A small servo motor turns a robot's tool through a toothed belt. Design the piece that mounts the motor in the cast arm and lets the belt be tensioned.

Coordinates are from the motor's shaft, x along the arm, in mm.
- Motor: 40 square, standing on top, shaft down. Pilot 30 diameter, 2.5 long. Two M4 screws, put in from the motor's side, on a 46 circle at 135° and -45°.
- Casting: three bosses with M4 threads, their tops level, at (-28, -17.5), (-28, 11.5) and (29, -18.5).
- The belt runs below, toward 21.5° from x. The motor must shift at least 1 mm each way along that line.
- A 16.2 mm pulley is already on the shaft when the unit is lowered in.
- Belt pull: about 105 N at peak.
- 300 a year, under a cover.

All the interfaces lie in two parallel planes, one on each face of a flat plate, so the part is 4 mm mild steel, laser cut and zinc plated. Only the two motor threads are made afterwards, in a jig. Four millimetres gives M4 nearly six turns, so no nuts are needed beneath, where the belt runs.

The motor's pilot sits in a 30.2 mm hole, which the pulley also passes.

Three slots, 4.5 mm wide with 3 mm of travel, take the screws to the casting. All point along 21.5°, so the motor moves 1.5 mm either way straight along the belt and does not turn as it is tensioned. Slots along the arm would have shifted the pulley partly sideways.

The outline is 73 × 45.5 mm, just enough to surround the slots and the pilot hole, with one corner cut off.

The model, in CadQuery:

```python
"""Roll motor plate.

x and y count from the axis of the arm's elbow joint, so the motor's shaft, the brief's datum, is at (114.04, -26.56).
z = 0 is the underside, which lies on the bosses; the motor stands on z = 4.
"""

import math
import cadquery as cq

CLEAR = {3: 3.4, 4: 4.5, 5: 5.5, 6: 6.6, 8: 9.0}


def polar(radius, angle, centre=(0, 0)):
    return centre[0] + radius * math.cos(math.radians(angle)), centre[1] + radius * math.sin(math.radians(angle))


def circle_of(diameter, count, start=0.0, centre=(0, 0)):
    return [polar(diameter / 2, start + 360 * k / count, centre) for k in range(count)]


def belt_centres(pitch, teeth, small, large):
    """The distance between two pulleys in an endless toothed belt."""
    r1, r2, c = small * pitch / math.tau, large * pitch / math.tau, pitch * teeth / 2
    for _ in range(20):
        a = math.asin((r2 - r1) / c)
        c = (pitch * teeth - r1 * (math.pi - 2 * a) - r2 * (math.pi + 2 * a)) / (2 * math.cos(a))
    return c


ARM2 = 275
NOSE = (ARM2, 0)

MOTOR_PILOT = 30
MOTOR_CIRCLE = 46
MOTOR_SCREW = 4
PLATE_T = 4
ROLL_BELT, FIRST_BELT = (3, 100, 18, 72), (2, 147, 20, 90)  # pitch, teeth of the belt, of the small and of the large pulley
ROLL_ANGLE, FIRST_ANGLE = -4.5, 21.5
COUNTER = polar(-belt_centres(*ROLL_BELT), ROLL_ANGLE, NOSE)
ROLL_MOTOR = polar(-belt_centres(*FIRST_BELT), FIRST_ANGLE, COUNTER)
ROLL_BOSSES = [(86, -44), (86, -15), (143, -45)]
SLOT_TRAVEL = 3
ROLL_PLATE = [(78, -51), (151, -51), (151, -38), (136, -5.5), (78, -5.5)]
CORNER_RADIUS = 5

plate = (
    cq.Workplane("XY")
    .polyline(ROLL_PLATE)
    .close()
    .extrude(PLATE_T)
    .edges("|Z")
    .fillet(CORNER_RADIUS)
)

plate = (
    plate.faces(">Z")
    .workplane(origin=(0, 0, 0))
    .pushPoints([ROLL_MOTOR])
    .hole(MOTOR_PILOT + 0.2)
    .pushPoints(circle_of(MOTOR_CIRCLE, 2, 135, ROLL_MOTOR))
    .hole(MOTOR_SCREW)
)

# Slots for M4 screws, along which a piece is set.
slots = (
    cq.Workplane("XY")
    .pushPoints(ROLL_BOSSES)
    .slot2D(SLOT_TRAVEL + CLEAR[4], CLEAR[4], FIRST_ANGLE)
    .extrude(PLATE_T)
)

result = plate.cut(slots)
```
